Medium mince, 4 to 5 mm, leaves a size 32 grinder through this part; 300 a year. Radii are from the screw's axis.

It sits in a 100.3 mm bore. A retaining ring presses on its front outside radius 45 mm and takes parts from 8 to 14 mm thick. A 12.9 mm journal on the screw runs in its centre. An 8 mm square pin reaches in to radius 47.5 mm and must keep it from turning.

On its rear face runs a knife of 55 HRC, with a hub of 15 mm radius and blades reaching 44.5 mm. Meat presses with up to 16 bar. It is washed daily and reground when worn.

Flow needs many holes, and strength needs metal between them. Five rings at 18 to 42 mm radius hold 150 holes of 4.5 mm, about 2,390 mm² open. At least 1.5 mm of metal remains between holes. The inside stays solid for the knife's hub, and the outside for the ring.

The plate is 14 mm thick, the most the ring takes, which leaves the most for regrinding. At 16 bar a solid disc held at 45 mm radius would see about 20 MPa; with a quarter of the metal left between holes, that is about 80 MPa.

The disc is 100 mm across with a 13 mm bore. A notch 8.4 mm wide and 4.4 mm deep takes the pin and falls between two outer holes.

It is turned and drilled from 420 stainless, hardened to 55 HRC like the knife, then ground flat.

The part in CadQuery (millimetres):

```python
"""Plate."""

import cadquery as cq

PLATE_D = 100
PLATE_T = 14
PLATE_BORE, PLATE_NOTCH, PLATE_HOLE, PLATE_RINGS = 13, (8.4, 8.8, 2.1), 4.5, [(r, r) for r in range(18, 43, 6)]  # rings: radius, holes

plate = cq.Workplane("XY").circle(PLATE_D / 2).circle(PLATE_BORE / 2).extrude(PLATE_T)

for r, count in PLATE_RINGS:
    holes = cq.Workplane("XY").polarArray(r, 0, 360, count).circle(PLATE_HOLE / 2).extrude(PLATE_T)
    plate = plate.cut(holes)

# notch for the cylinder's pin
notch_w, notch_h, notch_r = PLATE_NOTCH
notch = (
    cq.Workplane("XY", origin=(0, PLATE_D / 2, 0))
    .rect(notch_w, notch_h)
    .extrude(PLATE_T)
    .edges("|Z")
    .fillet(notch_r)
)

result = plate.cut(notch)
```
